- Holds a roller away from a scissor arm, so that fingers aren't sheared between them: the gap from arm to roller is 30 mm.
- Sits on a 50 mm axle, ground 0.25 mm under size.
- The same gap also holds a shim pack, 2.5 mm thick on average and 62 mm across, the roller bush's 5 mm flange, 74 mm across, and 0.5 mm of end play.
- Side thrust is about 3 kN when the loaded vehicle brakes sideways.
- It needn't turn.
- 80 a year, indoors.

The length is what remains of the gap: 30 − 2.5 − 5 − 0.5 = 22 mm. The shims take up the tolerance of the arms, so this ring can be made to one fixed length.

Its bore is 50 mm, an easy slide on the axle. The outside is 68 mm, a 9 mm wall. That backs the 62 mm shims over almost their whole width, so thin rings can't dish over an edge, and it stays inside the bush's flange. Under 3 kN the pressure is only about 3 MPa, so S355 is ample and needs no hardening.

Turning from thick tube wastes little metal and gives two square faces. All edges have 0.8 mm chamfers, which help the ring over the axle's end. It is blackened, because a paint film would alter the stack's length.

The model, in FreeCAD:

```python
"""Axle spacer."""

import FreeCAD as App
import Part
from FreeCAD import Vector

END_PLAY = 0.5
MOUTH = 0.8
SHIM = 2.5  # packs of DIN 988 rings, chosen at assembly, take up the tolerance of rolled plate
AXLE_D = 50
FLANGE = 5
FLANGE_ROOM = FLANGE + END_PLAY
ARM_ROOM = FLANGE_ROOM + SHIM
SHEAR_GAP = 30  # between the arms, and from an arm to all that it passes sideways (EN 1570-1)
SPACER_L, SPACER_WALL = SHEAR_GAP - ARM_ROOM, 9

outer = AXLE_D + 2 * SPACER_WALL
bore = AXLE_D
length = SPACER_L
edge = MOUTH

part = Part.makeCylinder(outer / 2, length)
part = part.cut(Part.makeCylinder(bore / 2, length))
part = part.makeChamfer(edge, [e for e in part.Edges if isinstance(e.Curve, Part.Circle)])

result = part
Part.show(result)
```
